Design the blade for small claw scissors. Two are used, one turned over about the Y axis, sliding on each other's inner faces; we need 400,000 a year.

Datum: pivot at the origin, Y towards the tip, X towards the blade's own finger loop, inner face at Z = 0. A 2.9 mm rivet passes through the pivot. Its 5.2 mm head or a 6.35 mm disc spring bears on the outer face.

A plastic handle, 3 mm either side of Z = 0, grips the blade from Y = -12 back. It spans X = 0.15 to 6 at Y = -13, 0 to 9 at Y = -23 and 0 to 16 at Y = -31. Its finger hole starts at Y = -34. Keep 1 mm of plastic all round.

A 3 mm claw needs 150 N, from at most 35 N at Y = -52. It mustn't slip forward. Squeezes on wire reach 150 N. The tip must be blunt. Expect water and disinfectant.

Wet use and a lasting edge point to stainless 420, blanked from strip, hardened and then ground. I make it 1.8 mm thick, which leaves 1.2 mm of plastic over its face.

A hollow centred 8.3 mm from the pivot holds the claw, and the round tip hooks over its front. The cut takes 150 x 8.3 / 52 = 24 N. The edge is bevelled at 45 degrees from the outer face, so the inner face stays flat. Shut, the pair overlaps by 0.9 mm.

The pivot hole is 3 mm, for 0.1 mm of play. Behind it the shank narrows to 3.6 mm: 420 MPa with 40 N at the loop, but about 1,560 MPa with 150 N. It bends from some 140 N on wire, which I accept: 2 mm strip leaves no spare plastic.

The tang flares in one arc, without a kink at its loaded root, and the plastic locks through a 2.5 mm hole.

CAD program (CadQuery, mm):

```python
"""Blade."""

from math import radians, tan
import cadquery as cq

BLADE_T = 1.8
PIVOT_D = 3
TIP, TIP_R = (-0.3, 12.1), 3.2
HEEL, HEEL_R = (-4.1, -5.1), 0.6
THROAT, THROAT_R = (1, -11.2), 6.2  # the hollow behind the heel ends here, on the shank
SHOULDER = (3.5, 4)
NOTCH, NOTCH_RADII = (9, 8.3), (8.3, 5.4)  # an oval hollow
EDGE, BEVEL = (0.45, NOTCH[1]), 45  # the deepest point of the cutting edge, and its angle; the bevel runs out toward the notch's ends
WHEEL_D, WHEEL_TAPER, WHEEL_PAST = 6, 30, 1  # the bevel is a leaning cone: its small end, its half angle, and how far it passes the edge
LEAN = 90 - BEVEL - WHEEL_TAPER
WHEEL = cq.Location((*EDGE, 0), (0, 1, 0), -LEAN) * cq.Location(
    (WHEEL_D / 2 + WHEEL_PAST * tan(radians(WHEEL_TAPER)), 0, -WHEEL_PAST)
)
SHANK = (4.7, -12.5)  # the shank's outer edge enters the handle here
TANG, TANG_R = [(1.4, -14.5), (1.4, -31.5), (12, -31.5)], 1.5  # it flares from the shank in one arc
ROOT_R = 25  # the load peaks at the tang's root, so neither edge has a kink there
ANCHOR, ANCHOR_D = (5.4, -27.6), 2.5  # the handle's plastic locks through this hole


def make_blank():
    """The blade as it is blanked, with its holes."""
    blank = (
        cq.Workplane("XY")
        .moveTo(TIP[0] + TIP_R, TIP[1])
        .lineTo(*SHOULDER)
        .lineTo(*SHANK)
        .tangentArcPoint(TANG[2], relative=False)
        .lineTo(*TANG[1])
        .lineTo(*TANG[0])
        .lineTo(*THROAT)
        .radiusArc(HEEL, -THROAT_R)
        .lineTo(TIP[0] - TIP_R, TIP[1])
        .threePointArc((TIP[0], TIP[1] + TIP_R), (TIP[0] + TIP_R, TIP[1]))
        .close()
        .moveTo(0, 0)
        .circle(PIVOT_D / 2)
        .moveTo(*ANCHOR)
        .circle(ANCHOR_D / 2)
        .extrude(BLADE_T)
    )
    for corner, radius in [(HEEL, HEEL_R), (TANG[0], ROOT_R), (TANG[1], TANG_R), (TANG[2], TANG_R)]:
        blank = blank.edges(cq.selectors.NearestToPointSelector((*corner, BLADE_T / 2))).fillet(radius)
    notch = cq.Workplane("XY").center(*NOTCH).ellipse(*NOTCH_RADII).extrude(BLADE_T)
    return blank.cut(notch)


def make_blade():
    wheel = cq.Workplane(cq.Plane(WHEEL)).circle(WHEEL_D / 2).extrude(WHEEL_D, taper=-WHEEL_TAPER)
    return make_blank().cut(wheel)


result = make_blade()
```
